A ring of blue light between trunk and head shows what a delivery robot is doing. This part is the ring's outer skin.

- Above it, the head's eave has its underside at height 907.5, from radius 219 to 221; the head's skin starts at radius 221, height 909.5. The part is carried by the head alone.
- Below it, the trunk's top edge has a radius of 242.5 at height 885. Heat and tolerances can raise that edge by 1 mm.
- An LED strip stands on a wall of 219 mm radius, from 894 to 904, and is 2 mm thick. Its single dots should blur into a line.
- The ring is interrupted on the door side by a door frame, whose flanks stand at about 45 degrees to the middle.
- Hands and luggage knock against it.
- The moulding tool opens in one straight line; 1,000 a year.

Polycarbonate passes the light and survives knocks, and moulding gives the profile in one shot.

The wall starts at height 886.5, which leaves 1.5 mm above the trunk, more than its edge can rise. It climbs almost upright to 901, turns over a 2 mm radius and slopes in to the head's skin. The shape continues the trunk's outline into the head.

Its upright wall is 3 mm thick and stands about 18 mm from the LED strip, which gives the dots room to spread. Room alone does not blur them: through clear polycarbonate each dot would still show. The grade must be a light-diffusing one. The sloping part of the wall comes within about 7 mm of the dots, so they should stand no more than about 7 mm apart.

At the top a 2 mm lip tucks under the eave, from radius 221 in to 219, and gives a surface for bonding to the head.

The ring runs round the body and is cut to the door frame with 0.5 mm of clearance at each end. The ring's ends are some 360 mm apart, and moulding holds such a width only to about 0.5 mm either way. If all of that falls at one end, it comes about 0.35 mm nearer to the frame's slanting flank; with a clearance of 0.1 mm it would press on the frame. The ring's walls lean inward toward the top, so the tool opens straight up. Three gates feed the lower edge, because the flow path round the ring is long.

The model, in OpenSCAD:

```openscad
// Rim lens.

$fn = 360;

WALL = 3;
TRUNK_TOP = [242.5, 885];
RIM_Z = TRUNK_TOP[1];
JAMB_ANGLE = 45;
JAMB_LEAN = 2.3;
JAMB_Z = 700;  // the jambs' planes meet the axis at JAMB_Z
LENS_EDGE = [242.2, 901];  // radius, height
HEAD_FOOT = [221, 909.5];
LENS_Z = RIM_Z + 1.5;  // the head does not stand on the trunk; the gap takes up the scatter and the growth of the trunk
EAVE_Z = 907.5;
HEAD_RING_R = 219;
EDGE_R = 2;

// Points of an arc of radius r that rounds the outer corner b of the counterclockwise path a, b, c.
function rounded(a, b, c, r, steps = 16) =
    let (
        from = atan2(b[1] - a[1], b[0] - a[0]) - 90,
        to = atan2(c[1] - b[1], c[0] - b[0]) - 90,
        middle = (from + to) / 2,
        centre = b - r / cos((to - from) / 2) * [cos(middle), sin(middle)]
    )
    [for (i = [0:steps])
        let (angle = from + (to - from) * i / steps)
        centre + r * [cos(angle), sin(angle)]];

// The space on the doorway's side of a jamb's plane.
module jamb(side, grow = 0) {
    translate([0, 0, JAMB_Z])
        rotate([0, 0, -90 - side * (90 - JAMB_ANGLE)])
            rotate([0, -JAMB_LEAN, 0])
                translate([-grow, -300, -300])
                    cube([400, 600, 600]);
}

// The recess between the jambs, grown by a wall's thickness if asked.
module doorway(grow = 0) {
    intersection() {
        jamb(-1, grow);
        jamb(1, grow);
    }
}

module section() {
    foot = [TRUNK_TOP[0], LENS_Z];
    head = HEAD_FOOT + [0.2, 0];
    polygon(concat(
        [foot],
        rounded(foot, LENS_EDGE, head, EDGE_R),
        [
            head,
            [HEAD_FOOT[0] + 0.1, EAVE_Z],
            [HEAD_RING_R + 0.1, EAVE_Z],
            [HEAD_RING_R + 0.2, EAVE_Z - 2],
            [HEAD_FOOT[0] + 2, EAVE_Z - 2],
            LENS_EDGE - [WALL, 2],
            foot - [WALL, 0]
        ]
    ));
}

difference() {
    rotate_extrude() section();
    doorway(WALL + 0.5);  // clear of the door frame; scatter of the ring's width can take up about 0.35 of it
}
```
